The core sits between a motor's shaft and its magnets, and carries the magnets' flux from pole to pole.

Take its front end as zero. The shaft enters the bore with a ground guide of 12.49 mm, then a knurled seat of 12.535 mm from 48 to 60 mm, where a collar stops the core. Outside are three six-pole ring magnets, each with a 20 mm bore and 20 mm long, filling the length from 0 to 60 mm. They are glued on, and the brittle rings must not be stretched when the core warms by 100 K.

A pole gives about 0.47 mWb. Peak torque is 1.5 N m and top speed 6,000 rpm. The magnets must run true to the shaft. We build 3,000 motors a year.

It has to be magnetic, round and true, and cheap to cut, so it is a plain bush turned from free-cutting low-carbon steel. The outside is turned and the bore reamed in one chucking, so the magnets' seat runs true to the shaft.

The bore is 12.5 mm. That slides on the guide with 0.01 mm of play and grips the knurl with 0.035 mm of interference.

The outside is 19.8 mm, which leaves 0.1 mm all round for an elastic glue. The rings could lie off centre by as much, so a jig holds them true to the shaft until the glue has set. Warming by 100 K grows the radius by about 0.012 mm. The glue can't take that up: shut in so thin a layer, even rubber hardly gives, and the rings would be stretched. So the glue is cured at 130 °C, when the core has already grown. From 20 °C, 100 K brings it only to 120 °C, so in service it never grows against the rings.

The wall is 3.65 mm. Half a pole's flux passes through it, so the density is 0.000235 / (0.00365 × 0.06) = 1.07 T, well short of saturation. Small chamfers at both ends lead the shaft and the magnets in.

The part in CadQuery (millimetres):

```python
"""Rotor core."""

import cadquery as cq

EDGE = 0.3
SHEETS = 120
SHEET_T = 0.5
STACK_L = SHEETS * SHEET_T
CORE_BORE = 12.5
CORE_D = 20
MAGNET_GAP = 0.2


def sleeve(outside, bore, length, edge=EDGE):
    return (
        cq.Workplane("XY")
        .circle(outside / 2)
        .circle(bore / 2)
        .extrude(length)
        .edges("%CIRCLE")
        .chamfer(edge)
    )


core = sleeve(CORE_D - MAGNET_GAP, CORE_BORE, STACK_L)

result = core
```
